We need an adjustable seat for the cam of a hand-operated lock on a drone's arm. The cam is an aluminium ball of 9 mm radius. It slides in the seat as the lever shuts, and presses along the seat's axis with 1.5 kN. The seat stands on a cast aluminium lug, 9 mm thick, with an M6 thread right through it. A thin M6 nut, 3 mm high and 10 mm across flats, locks the setting against the lug's front face. With the lock shut, the ball's nearest point lies 7.6 mm in front of that face. Assemblers turn the seat with a spanner to set the lever's force. Rain and pesticide reach it. Yearly quantity: 120,000.

The seat is a headed M6 screw with a cup in its head. The cup has the ball's own 9 mm radius and is 1 mm deep, so it is 8.2 mm across. Under 1.5 kN that gives 1,500 / 53 = 28 MPa, where a flat head would touch at a point and dent the ball. The cup also keeps the ball from sliding off sideways.

The head is 10 mm across flats, the same spanner as the nut, and 4.6 mm high. From the lug's face, 3 mm of nut, 1 mm for the thread's run-out and 3.6 mm of head below the cup make the 7.6 mm. So the seat can be set outward from there, but hardly inward. The shank is 13 mm long: 9 in the lug, 3 in the nut and 1 free. Its core carries 1,500 / 20 = 75 MPa.

At this volume a header forms hexagon and cup without chips, and the thread follows. Stainless 304 needs no plating that the ball would rub off.

The part in CadQuery (millimetres):

```python
"""Lock adjuster. An M6 screw with a cup for the cam in its head. Its origin is under the head, 4 mm in front of the lug's face; z points to the cam."""

import math
import cadquery as cq

ADJUSTER_HEAD = (10, 4.6)
ADJUSTER_LENGTH = 13
CUP_DEPTH = 1
CAM_R = 9


def adjuster_cup():
    return cq.Workplane("XY").sphere(CAM_R).translate((0, 0, ADJUSTER_HEAD[1] - CUP_DEPTH + CAM_R))


flats, high = ADJUSTER_HEAD
adjuster = (
    cq.Workplane("XY")
    .polygon(6, 2 * flats / math.sqrt(3))
    .extrude(high)
    .union(cq.Workplane("XY").circle(6 / 2).extrude(-ADJUSTER_LENGTH))
    .cut(adjuster_cup())
)

result = adjuster
```
